This part carries the motor, sensor and gears of a small robot servo. Distances run rearward from the output axis, heights from the part's lower edge.

- Outline 41 × 21 mm, shared with the cases above (from 9.5 mm) and below; 2 mm through screws on 36 × 16 mm, front pair at -6.5 mm.
- Output bearing 9 × 3 mm, underside at 9.7 mm; 100 N.
- Motor at 20 mm: 16 mm across, face at 11 mm, 4 mm boss, two M1.6 threads 11 mm apart, 1.6 mm locating hole 5.5 mm behind its axis. Pinion top at 14.2 mm.
- Bushes 5 × 2 mm: at 11 mm, base 11 mm high, 110 N; at 20 mm, base 15.3 mm high.
- A 15.9 mm wheel at 11 mm, its top 14.05 mm high, meets the motor pinion; a cup of 7.3 mm bore turns above it at 20 mm.
- Sensor below the output: 10 mm square, underside at 5.2 mm, 6.8 mm pilot, ears 14 mm apart.
- Circuit board top at 2 mm, to be held down.
- 30,000 a year.

One moulding in PA6-GF30 holds every lower seat, so the lower gear centres come from one tool. A 1.2 mm deck takes the motor from below and the gears above. A 4.04 mm bore centres the motor's boss, and a peg clocks it.

The rear bush has to stand over the motor pinion. A 6.8 mm hood bridges the pinion, open toward the wheel that meshes there, and leaves 0.25 mm inside the turning cup.

Bearing and bush seats are moulded 0.05 mm under size for a press fit, with lead-ins. The front bush puts about 110 / (5 × 1.4) = 16 MPa on the nylon.

A spigot 2.7 mm high locates the upper case. Its tapered crush ribs take up the 0.1 mm of play. Two blocks under the deck flank the sensor and take its screws. Ribs in the lower room end 0.1 mm above the board and keep it down. Walls have 0.5° of draft, except the lowest 2.1 mm inside, which is straight.

CAD program (CadQuery, mm):

```python
"""Middle case.

x runs rearward from the middle of the outline, with the output axis at -11.5. z = 0 lies 5.5 mm below the part's lower edge.
"""

import math

import cadquery as cq

LENGTH = 41
WIDTH = 21
CORNER_R = 1
LOWER_SEAM_Z = 5.5
UPPER_SEAM_Z = 15
SEAM_BREAK = 0.1
DRAFT = 0.5
BOSS_PITCH_X = 36
BOSS_PITCH_Y = 16
PILOT_D = 1.6  # for 2 mm tapping screws
OUTPUT_X = -11.5
WALL, THIN_WALL, RIB = 1.2, 0.8, 1
COLUMN_R, ROOM_R, ROOT_R = 2, 0.5, 0.3  # corner columns and inside corners
LIP_PLAY = 0.1
LIP_H = 1
SPIGOT_INSET = 2.2
CRUSH_R, CRUSH_PITCH_X, CRUSH_PITCH_Y = 0.4, 24, 8  # tapered ribs that take up the lips' play
LEAD_IN, SMALL_LEAD_IN = 0.3, 0.15
DECK_Z = 17.7  # top of the gear deck
HOOD_D, HOOD_ROOF_Z, HOOD_GAP = 6.8, 20, 0.3  # bridge over the motor pinion
WELL_GAP, WELL_OPEN, WELL_RIB_PITCH = 0.2, 9, 5
BOARD_RIB_LEN, NOSE_RIB_PITCH, SIDE_RIB_X = 1, 8, -7.5
SEAT_WALL = 1
SEAT_PRESS = 0.05
MOTOR_PILOT_PLAY, POT_PILOT_PLAY, PEG_PLAY, PEG_H = 0.04, 0.2, 0.1, 0.8
SENSOR_SCREW = dict(d=2, length=5, head_d=3.8, head_h=1.66, tip=1.6)
CASE_SCREW_HOLE = 2.2
MOTOR_D = 16
MOTOR_BOSS_D = 4
MOTOR_SCREW_PITCH = 11
MOTOR_SCREW_HOLE = 1.8
MOTOR_KEY_D = 1.6
MOTOR_KEY_R = 5.5
LOWER_BEARING = (5, 9, 3)
LOWER_BEARING_Z = 15.2
POT_W = 10
POT_H = 3.5
POT_PILOT_D = 6.8
POT_EAR_PITCH = 14
POT_EAR_W = 4
POT_EAR_T = 0.8
POT_GAP = 0.2
BOARD_T = 1
BOARD_PLAY = 0.1
MOTOR_PINION, FIRST_WHEEL = (0.3, 8, 0), (0.3, 52, 0.06)
SECOND_PINION, THIRD_WHEEL = (0.3, 10, 0), (0.3, 50, 0.05)
THIRD_PINION, OUTPUT_WHEEL = (0.5, 14, 0), (0.5, 30, 0.04)
SHIFT = 0.4
ADDENDUM = 0.9
BUSH_D, BUSH_LEN, BUSH_PROUD = 5, 2, 0.15  # pivot bushes 2 x 5 x 2


def tip_d(gear, shift):
    return gear[0] * (gear[1] + 2 * ADDENDUM + 2 * shift)


def centres(pinion, wheel):
    return pinion[0] * (pinion[1] + wheel[1]) / 2


MIDDLE_X = OUTPUT_X + centres(THIRD_PINION, OUTPUT_WHEEL)
SECOND_X = MIDDLE_X + centres(SECOND_PINION, THIRD_WHEEL)
MOTOR_X = MIDDLE_X + centres(MOTOR_PINION, FIRST_WHEEL)
MOTOR_Z, HOOD_BORE = DECK_Z - WALL, MOTOR_BOSS_D + MOTOR_PILOT_PLAY
HOOD_BUSH_Z = HOOD_ROOF_Z + THIN_WALL
POT_SEAT_Z = LOWER_BEARING_Z - THIN_WALL
POT_Z = POT_SEAT_Z - POT_GAP - POT_H
BOARD_Z = LOWER_SEAM_Z + LIP_H
BOARD_TOP_Z = BOARD_Z + BOARD_T
CORNERS = [(sx * BOSS_PITCH_X / 2, sy * BOSS_PITCH_Y / 2) for sx in (-1, 1) for sy in (-1, 1)]
MOTOR_SCREWS = [(MOTOR_X, s * MOTOR_SCREW_PITCH / 2) for s in (-1, 1)]
SENSOR_SCREWS = [(OUTPUT_X, s * POT_EAR_PITCH / 2) for s in (-1, 1)]


def level(z, x=0, y=0):
    return cq.Workplane("XY", origin=(x, y, z))


def room_outline(inset):
    """The inside of the case, inset from its outer walls and passing round the four corner columns."""
    return (
        cq.Sketch()
        .rect(LENGTH - 2 * inset, WIDTH - 2 * inset)
        .push(CORNERS)
        .circle(COLUMN_R + inset - WALL, mode="s")
        .reset()
        .clean()
        .vertices(">X or <X or >Y or <Y")
        .fillet(ROOM_R)
        .reset()
    )


def flared_block(x, y, z, length, width, height):
    """A block of length by width at z that widens upward by the draft."""
    grow = height * math.tan(math.radians(DRAFT))
    return cq.Workplane("XZ", origin=(x, y, z)).wedge(
        length, height, width, -grow, -grow, length + grow, width + grow, centered=(True, False, True)
    )


def drafted_pockets(outline, top_z, board_ribs):
    """The rooms before and behind the well's wall, narrowing by the draft, with a radius round their ceilings."""
    depth = top_z - rib_z
    slope = depth * math.tan(math.radians(DRAFT))
    axis = cq.Vector(MOTOR_X, 0, rib_z)
    whole = level(rib_z).placeSketch(outline).extrude(depth, taper=DRAFT)
    wall_x = MOTOR_X - WELL_OPEN / 2

    front = whole.cut(flared_block(wall_x - RIB + LENGTH / 2, 0, rib_z, LENGTH, WIDTH, depth))
    front = front.cut(cq.Solid.makeCone(well_r + RIB, well_r + RIB + slope, depth, axis))
    if board_ribs:
        rib_len = 2 * (WALL + BOARD_RIB_LEN)
        for s in (-1, 1):
            front = front.cut(flared_block(-LENGTH / 2, s * NOSE_RIB_PITCH / 2, rib_z, rib_len, RIB, depth))
            front = front.cut(flared_block(SIDE_RIB_X, s * WIDTH / 2, rib_z, RIB, rib_len, depth))

    rear = whole.cut(flared_block(wall_x - LENGTH / 2, 0, rib_z, LENGTH, WIDTH, depth))
    for s in (-1, 1):
        rear = rear.cut(
            flared_block(MOTOR_X + LENGTH / 4, s * WELL_RIB_PITCH / 2, rib_z, LENGTH / 2, RIB, depth)
        )
    rear = rear.union(cq.Workplane(obj=cq.Solid.makeCone(well_r, well_r - slope, depth, axis)))

    return [pocket.faces(">Z").edges().fillet(ROOT_R) for pocket in (front, rear)]


def countersunk(x, y, z, d, lead_in, way):
    """The lead-in cone of a hole of diameter d whose mouth at z opens up (way 1) or down (way -1)."""
    return cq.Solid.makeCone(d / 2 + lead_in, d / 2, lead_in, cq.Vector(x, y, z), cq.Vector(0, 0, -way))


def bush_seat(x, z, mouth_z, way):
    """The seat of a pivot bush that stands at z; its mouth opens up (way 1) or down (way -1)."""
    seat = level(z, x).circle((BUSH_D - SEAT_PRESS) / 2).extrude(BUSH_LEN)
    return seat.union(cq.Workplane(obj=countersunk(x, 0, mouth_z, BUSH_D - SEAT_PRESS, LEAD_IN, way)))


def crush_ribs(z, height):
    """Two ribs on each side of a lip that starts at z. They touch the mating wall at their feet, and give way if it is tight."""
    x, y = (size / 2 - WALL - CRUSH_R for size in (LENGTH, WIDTH))
    rib = cq.Solid.makeCone(CRUSH_R, CRUSH_R - LIP_PLAY / 2, height)
    return [
        level(z).rarray(*pitch, 2, 2).eachpoint(lambda loc: rib.moved(loc), True)
        for pitch in ((CRUSH_PITCH_X, 2 * y), (2 * x, CRUSH_PITCH_Y))
    ]


def hood_opening():
    """The bore that centres the motor, and the first wheel's way to the pinion."""
    height = HOOD_ROOF_Z - MOTOR_Z
    wheel = level(MOTOR_Z, MIDDLE_X).circle(tip_d(FIRST_WHEEL, -SHIFT) / 2 + HOOD_GAP).extrude(height)
    return (
        level(MOTOR_Z, SECOND_X)
        .circle(HOOD_D / 2 + LIP_PLAY)
        .extrude(height)
        .intersect(wheel)
        .union(level(MOTOR_Z, MOTOR_X).circle(HOOD_BORE / 2).extrude(height))
    )


room, upper_room, spigot = room_outline(WALL), room_outline(SPIGOT_INSET), room_outline(WALL + LIP_PLAY)
well_r, seat_d = MOTOR_D / 2 + WELL_GAP, LOWER_BEARING[1] - SEAT_PRESS
seat_top_z, hood_top_z = LOWER_BEARING_Z + LOWER_BEARING[2], HOOD_BUSH_Z + BUSH_LEN - BUSH_PROUD
rib_z, pin_boss_z = BOARD_TOP_Z + BOARD_PLAY, MOTOR_Z + BUSH_LEN - BUSH_PROUD

# walls, and the gear deck on a spigot that locates the top case
case = (
    level(LOWER_SEAM_Z)
    .placeSketch(cq.Sketch().rect(LENGTH, WIDTH).vertices().fillet(CORNER_R).reset())
    .extrude(UPPER_SEAM_Z - LOWER_SEAM_Z, taper=DRAFT)
    .faces("|Z")
    .edges()
    .chamfer(SEAM_BREAK)
)
case = case.union(
    level(UPPER_SEAM_Z)
    .placeSketch(spigot)
    .extrude(DECK_Z - UPPER_SEAM_Z, taper=DRAFT)
    .faces(">Z")
    .edges()
    .chamfer(LEAD_IN)
)
for ribs in crush_ribs(UPPER_SEAM_Z, DECK_Z - LEAD_IN - UPPER_SEAM_Z):
    case = case.union(ribs)

# the room below the deck
case = case.cut(level(LOWER_SEAM_Z).placeSketch(room).extrude(rib_z - LOWER_SEAM_Z))
# what stands in the room above the board: the motor's well, and ribs that hold the board down
for outline, top_z, board_ribs in ((room, UPPER_SEAM_Z - WALL, True), (upper_room, MOTOR_Z, False)):
    for pocket in drafted_pockets(outline, top_z, board_ribs):
        case = case.cut(pocket)

# a beam under the deck, with two blocks that flank the potentiometer and take its screws
case = case.union(
    level(POT_SEAT_Z, OUTPUT_X).rect(POT_EAR_W, WIDTH - 2 * WALL - RIB).extrude(MOTOR_Z - POT_SEAT_Z)
)
block_z = POT_Z + POT_EAR_T
block_h = POT_SEAT_Z - block_z
block_in, block_out = POT_W / 2 + POT_GAP, (WIDTH - WALL) / 2
narrowing = 2 * block_h * math.tan(math.radians(DRAFT))
for s in (-1, 1):
    case = case.union(
        flared_block(
            OUTPUT_X,
            s * (block_in + block_out) / 2,
            block_z,
            POT_EAR_W - narrowing,
            block_out - block_in - narrowing,
            block_h,
        )
    )
for x, y in SENSOR_SCREWS:
    case = case.cut(level(block_z, x, y).circle(PILOT_D / 2).extrude(SENSOR_SCREW["length"]))
    case = case.cut(countersunk(x, y, block_z, PILOT_D, LEAD_IN, -1))

# lower bearing seat; the hole in its floor guides the potentiometer
seat_h = seat_top_z - POT_SEAT_Z
case = (
    case.union(level(POT_SEAT_Z, OUTPUT_X).circle(LOWER_BEARING[1] / 2 + SEAT_WALL).extrude(seat_h))
    .cut(level(LOWER_BEARING_Z, OUTPUT_X).circle(seat_d / 2).extrude(LOWER_BEARING[2]))
    .cut(level(POT_SEAT_Z, OUTPUT_X).circle((POT_PILOT_D + POT_PILOT_PLAY) / 2).extrude(seat_h))
    .cut(countersunk(OUTPUT_X, 0, seat_top_z, seat_d, LEAD_IN, 1))
)

# hood over the motor pinion; it is open toward the first wheel, and the deck under its eave too
case = (
    case.union(level(DECK_Z, SECOND_X).circle(HOOD_D / 2).extrude(hood_top_z - DECK_Z, taper=DRAFT))
    .cut(hood_opening())
    .cut(countersunk(MOTOR_X, 0, MOTOR_Z, HOOD_BORE, LEAD_IN, -1))
    .cut(bush_seat(SECOND_X, HOOD_BUSH_Z, hood_top_z, 1))
)

# peg that clocks the motor
peg_r = (MOTOR_KEY_D - PEG_PLAY) / 2
peg = cq.Solid.makeCone(peg_r - SMALL_LEAD_IN, peg_r, PEG_H, cq.Vector(MOTOR_X + MOTOR_KEY_R, 0, MOTOR_Z - PEG_H))
case = case.union(cq.Workplane(obj=peg))

# boss of the front bush, and beside the motor a ledge on which the bush and the pin in it stand
ledge = (
    level(MOTOR_Z - THIN_WALL, MIDDLE_X)
    .circle(BUSH_D / 2 + WALL)
    .extrude(THIN_WALL)
    .cut(level(MOTOR_Z - THIN_WALL, MOTOR_X).circle(well_r + RIB / 2).extrude(THIN_WALL))
)
case = (
    case.union(level(MOTOR_Z, MIDDLE_X).circle(BUSH_D / 2 + WALL).extrude(pin_boss_z - MOTOR_Z))
    .union(ledge)
    .cut(bush_seat(MIDDLE_X, MOTOR_Z, pin_boss_z, 1))
)

# screw holes
case = case.cut(level(MOTOR_Z).pushPoints(MOTOR_SCREWS).circle(MOTOR_SCREW_HOLE / 2).extrude(WALL))
case = case.cut(
    level(LOWER_SEAM_Z).pushPoints(CORNERS).circle(CASE_SCREW_HOLE / 2).extrude(UPPER_SEAM_Z - LOWER_SEAM_Z)
)

result = case
```
